At the tip of a drone's boom, four nozzles tilt on a tube that turns between two upright side pieces 70 mm apart. Both are this part; only one carries the servo.

Datum: the tilt axis. "Behind" runs parallel to the head plate.
- Tilt bearing: flanged acetal bush, 10 mm spigot, pressed in.
- Head plate: 2 mm thick, its underside 3.5 mm above the axis and its front edge 9 mm behind. M3 screws come down through it 19 and 67 mm behind.
- Servo: body 40 × 20 mm, long side parallel to the plate, centred 41 mm behind and 14.5 mm below. It passes through the part. Its tabs take four M3 screws on a 48 × 10 mm pattern round the same centre.
- A stalled servo loads the bearing with up to 110 N, at the ends of the tilt.
- Spray all round. 20 a year.

The load is small: 110 N with an 11 mm lever on a neck 18 mm high and 6 mm thick gives under 4 MPa. Threads set the thickness instead. The head plate's M3 screws are tapped into the top edge, and 6 mm leaves 1.5 mm beside each thread.

The part is milled from 6061 plate, which holds the reamed eye, the servo's window and the tapped holes in one true piece.

The eye has a 16 mm boss, so 3 mm of metal surrounds the pressed bush. The boss rises above the plate's underside, just ahead of its front edge, and its rounded foot clears the plate by half a millimetre.

The window is 41 × 21 mm, half a millimetre free all round the servo. Its frame is about 10 mm wide at the ends, where the four servo threads go right through, and 4.5 mm below.

One drawing serves both sides. On the side without the servo, the window only saves weight.

CAD program (FreeCAD, mm):

```python
"""Head cheek: the eye that the nozzles' tube turns in, and under the head plate a frame for the servo.

The origin is the boom's root, not the tilt axis: s (x) runs forward along the boom, h (y) is the height above the boom's axis,
and z = 0 is the middle of the thickness. The tilt axis lies at s = 683, h = 6.5."""

import FreeCAD as App
import Part
from FreeCAD import Vector

Y = Vector(0, 1, 0)
Z = Vector(0, 0, 1)
QUARTERS = ((1, 1), (-1, 1), (-1, -1), (1, -1))
PITCH = {2.5: 0.45, 3: 0.5, 4: 0.7, 6: 1.0}
CLAMP_CORNER = 2.2
HEAD_S = 640
HEAD_H = 10
GRID_S = 24
CHEEK_T = 6
CHEEK_BOSS = 16
CHEEK_UNDER = -23
TILT_S = 683
TILT_H = 6.5
SERVO_BODY = (40, 20, 38)
SERVO_HOLES = (48, 10)
SERVO_S = 642
SERVO_H = -8
BUSH_D = 10


def drill(shape, holes):
    """Drilled holes; a tapped one has its thread's size as far as the tap goes, and its core size beyond."""
    for at, along, d, depth, thread in holes:  # thread: tapped length, d is then the thread's size
        core = d - PITCH[d] if thread else d
        shape = shape.cut(Part.makeCylinder(core / 2, depth, at, along))
        if thread:
            shape = shape.cut(Part.makeCylinder(d / 2, thread, at, along))
    return shape


def upright_edges(shape):
    """The edges through the thickness: only their centres lie at z = 0."""
    return [e for e in shape.Edges if abs(e.CenterOfMass.z) < 1e-6]


CHEEK_ROWS = (HEAD_S - GRID_S, HEAD_S + GRID_S)
CHEEK_TAPS = [(Vector(s, HEAD_H, 0), -Y, 3, 6.5, 5) for s in CHEEK_ROWS]
SERVO_SCREWS = [(SERVO_S + x * SERVO_HOLES[0] / 2, SERVO_H + y * SERVO_HOLES[1] / 2) for x, y in QUARTERS]
CHEEK_SERVO_TAPS = [(Vector(s, h, CHEEK_T / 2), -Z, 3, CHEEK_T, CHEEK_T) for s, h in SERVO_SCREWS]

rear, front = SERVO_S - 31, SERVO_S + 30
bottom = -CHEEK_T / 2
points = [(rear, HEAD_H), (rear, CHEEK_UNDER), (front, CHEEK_UNDER), (front, -8), (TILT_S, 1), (TILT_S, HEAD_H)]
outline = Part.makePolygon([Vector(s, h, bottom) for s, h in points + points[:1]])
part = Part.Face(outline).extrude(Z * CHEEK_T)
part = part.makeFillet(3, [e for e in upright_edges(part) if e.CenterOfMass.y < 0])

tilt = Vector(TILT_S, TILT_H, bottom)
boss = Part.makeCylinder(CHEEK_BOSS / 2, CHEEK_T, tilt)
boss.rotate(tilt, Z, 180)  # the seam goes inside the plate
part = part.fuse(boss).removeSplitter()
part = part.makeFillet(CLAMP_CORNER, [e for e in upright_edges(part)
                                      if front < e.CenterOfMass.x < TILT_S and e.CenterOfMass.y > -5])
part = part.cut(Part.makeCylinder(BUSH_D / 2, CHEEK_T, tilt))

length, width = SERVO_BODY[0] + 1, SERVO_BODY[1] + 1
window = Part.makeBox(length, width, CHEEK_T, Vector(SERVO_S - length / 2, SERVO_H - width / 2, bottom))
window = window.makeFillet(2.2, upright_edges(window))
part = part.cut(window)

part = drill(part, CHEEK_TAPS + CHEEK_SERVO_TAPS)

result = part
Part.show(result)
```
